A laser scanner turns on top of a floor-cleaning robot. Design the cap that shields it and reports when furniture presses on it.

Heights are from the floor, radii and angles from the scanner's axis. The scanner's head has a radius of 31 mm and ends at 94.6 mm; its beam goes all round at 89.3 mm. Its laser and its camera look out side by side, each 12 mm off the axis. The cap rises through a 75.8 mm hole in the housing, whose underside at 73 mm must hold it in. A collar surrounds it up to 85 mm. Two springs push up at 71 mm, at radius 43, 45° and 225°, round 3 mm pegs that end at 72.8 mm. Fixed stops stand at 68.2 mm, radius 45, 147° and 322°. Switch levers wait at 71 mm, radius 43, 135°, and radius 50, 338°; they trip between 70.1 and 68.9 mm.

The robot can push with 29 N. It must pass under 110 mm. We need 200,000 a year.

The beam needs an open band, and the cap has to survive a 29 N shove against a sofa. I mould it in PC-ABS for toughness: a crown 2 mm thick on four pillars.

Each pillar is 6 mm wide at its foot and about 7 mm at the beam. It blocks the laser over some 12.5° and the camera over another 12.5°, since they look out on either side of the axis. That hides 25° of view a pillar, and about 100° for the four. The windows end at 93.5 mm, so the beam stays clear even with the cap pressed down by 2.8 mm. They are open at the bottom, so the mould needs no slides. The cone leans 3°, because the halves shut on each other along it.

The crown's inside is at 98 mm. That leaves 3.4 mm over the head, 0.6 mm more than the stroke. The top is at 100 mm.

Four feet, 2 mm thick, reach out under the housing and trap the cap. Two have 3.3 mm holes that slide on the springs' pegs. The other two carry toes over the stops and the switches.

The model, in build123d:

```python
"""Turret cap."""

import functools
import math
from build123d import *

DEEP_DRAFT = 0.6
HEIGHT = 100
DECK_Z = 73
TURRET_R = 37.5
CAP_FOOT_R, CAP_FOOT_Z, CAP_SPRINGS = 43, 71, (45, 225)
CAP_SWITCHES, CAP_STOPS = ((43, 135), (50, 338)), ((45, 147), (45, 322))  # radius and angle


def polar(radius, angle, at=(0, 0)):
    return at[0] + radius * math.cos(math.radians(angle)), at[1] + radius * math.sin(math.radians(angle))


def outline(*corners):
    """A polygon; a corner's third number is its radius."""
    with BuildSketch(mode=Mode.PRIVATE) as sketch:
        Polygon(*[corner[:2] for corner in corners], align=None)
        for x, y, radius in (corner for corner in corners if len(corner) > 2 and corner[2]):
            fillet(sketch.vertices().sort_by_distance((x, y, 0))[0], radius)
    return sketch.sketch


def rect(x0, x1, y0, y1, radius=0):
    return outline((x0, y0, radius), (x1, y0, radius), (x1, y1, radius), (x0, y1, radius))


def discs(diameter, *places):
    with BuildSketch(mode=Mode.PRIVATE) as sketch:
        with Locations(*[tuple(place[:2]) for place in places or [(0, 0)]]):
            Circle(diameter / 2)
    return sketch.sketch


def link(start, r0, end, r1):
    """Two circles and the tangents between them."""
    way = math.degrees(math.atan2(end[1] - start[1], end[0] - start[0]))
    spread = math.degrees(math.acos((r0 - r1) / math.dist(start, end)))
    with BuildSketch(mode=Mode.PRIVATE) as sketch:
        with BuildLine():
            ThreePointArc(*(polar(r0, way + turn, start) for turn in (spread, 180, -spread)))
            ThreePointArc(*(polar(r1, way + turn, end) for turn in (-spread, 0, spread)))
            for turn in (spread, -spread):
                Line(polar(r0, way + turn, start), polar(r1, way + turn, end))
        make_face()
    return sketch.sketch


def turned(sketch, *angles):
    return [Rot(0, 0, angle) * sketch for angle in angles]


def prism(sketches, start, end, draft=0, axis="z", mode=Mode.PRIVATE):
    """Extrudes from start to end on an axis, narrowing by the draft. Sketches are in (x, y), (y, z) or (x, z)."""
    plane, sign = {"x": (Plane.YZ, 1), "y": (Plane.XZ, -1), "z": (Plane.XY, 1)}[axis]
    way = plane.z_dir * math.copysign(1, sign * (end - start))
    faces = [plane.offset(sign * start).location * face for sketch in (sketches if isinstance(sketches, list) else [sketches]) for face in sketch.faces()]
    faces = [face if face.normal_at().dot(way) > 0 else -face for face in faces]
    return extrude([Face(face.outer_wire(), face.inner_wires()) if draft else face for face in faces], abs(end - start), way, taper=draft, mode=mode)


pad = functools.partial(prism, mode=Mode.ADD)
pocket = functools.partial(prism, mode=Mode.SUBTRACT)


def spin(*corners, at=(0, 0), mode=Mode.ADD):
    """Revolves a profile of (radius, z) about the upright axis through at."""
    return revolve(Pos(*at) * (Plane.XZ.location * outline(*corners).face()), Axis((*at, 0), (0, 0, 1)), mode=mode)


def lean(height, draft=DEEP_DRAFT):
    return height * math.tan(math.radians(draft))


crown = TURRET_R - lean(HEIGHT - DECK_Z, 3)
with BuildPart() as cap:
    spin((0, HEIGHT - 2), (crown - 2, HEIGHT - 2, 1), (TURRET_R - 2, CAP_FOOT_Z), (TURRET_R, CAP_FOOT_Z), (TURRET_R, DECK_Z), (crown, HEIGHT, 3), (0, HEIGHT))
    pocket(turned(rect(3, 50, 3, 50), 45, 135, 225, 315), CAP_FOOT_Z, HEIGHT - 6.5, 1.5)  # windows between four pillars
    pad(turned(rect(TURRET_R - 1, CAP_FOOT_R + 3.5, -3, 3), 45, 135, 225, 315), CAP_FOOT_Z, DECK_Z)
    for foot, stop, switch in zip((135, 315), CAP_STOPS, CAP_SWITCHES):  # toes over the stops and the switches
        pad(link(polar(CAP_FOOT_R, foot), 2.8, polar(*stop), 2.9) + link(polar(*stop), 2.8, polar(*switch), 2.7), CAP_FOOT_Z, DECK_Z)
    pocket(discs(3.3, *(polar(CAP_FOOT_R, angle) for angle in CAP_SPRINGS)), CAP_FOOT_Z, DECK_Z)

result = cap.part
```
